Four of these join the plastic floor plate of an underwater vehicle to its upright side plates.

- Datum: the line where the floor plate's top meets the side plate's inner face, with the bracket's middle as zero along it.
- Side plate: 12 mm thick, two 5.5 mm holes, 20 mm up, at ±11 mm along.
- Floor plate: two 5.5 mm holes, 20 mm inboard, at ±11 mm along, with 6.5 mm of plate under the screw heads.
- Stainless M5 screws, set with thread lock, come from outside and below. There's no room for a spanner on the inside.
- The floor plate's foot is 35.75 mm wide and reaches 20 mm one way along the line and 22 mm the other. An opening in the side plate starts 39 mm up.
- Worst load: 350 N on either face, in any direction.
- Salt water.
- Yearly need: 480.

Stock angle already has the right shape, so at 480 a year I only saw and drill it. A 1 1/4 x 1/4 inch 6061 angle, cut 40 mm long, stays inside the foot and below the opening.

Since no spanner reaches the inside, the bracket holds the threads itself. Each leg has two M5 threads through its 6.35 mm thickness, about eight turns. They are drilled in a jig 20 mm from the heel and 22 mm apart.

A pull of 350 N at the holes bends the leg at its root: 350 x 13.65 = 4,780 N mm over 269 mm³ gives 18 MPa, far below what 6061 yields at. The thickness is there for the threads rather than for strength.

Tumbling takes off the saw burrs, and hard anodising protects the aluminium from salt water. A 50 µm coat closes a thread's pitch diameter by about 0.1 mm, so the threads are tapped 0.1 mm oversize first. Stainless screws corrode the aluminium wherever they scrape the coat, so the thread lock must fill the threads and keep the water out.

The model, in OpenSCAD:

```openscad
// Corner bracket. Stock angle; its heel lies along z.

$fn = 96;

ANGLE = 31.75;
ANGLE_T = 6.35;
ANGLE_L = 40;
ANGLE_HOLE = 20;
ANGLE_PITCH = 22;
eps = 0.01;

// A hole through one leg, along +z from its outer face.
module bore(d, depth) {
    translate([0, 0, -eps])
        cylinder(d = d, h = depth + 2 * eps);
}

difference() {
    linear_extrude(height = ANGLE_L, center = true)
        polygon([
            [0, 0], [ANGLE, 0], [ANGLE, ANGLE_T],
            [ANGLE_T, ANGLE_T], [ANGLE_T, ANGLE], [0, ANGLE]
        ]);

    for (z = [ANGLE_PITCH / 2, -ANGLE_PITCH / 2]) {
        translate([ANGLE_HOLE, 0, z])
            rotate([-90, 0, 0])
                bore(5, ANGLE_T);
        translate([0, ANGLE_HOLE, z])
            rotate([0, 90, 0])
                bore(5, ANGLE_T);
    }
}
```
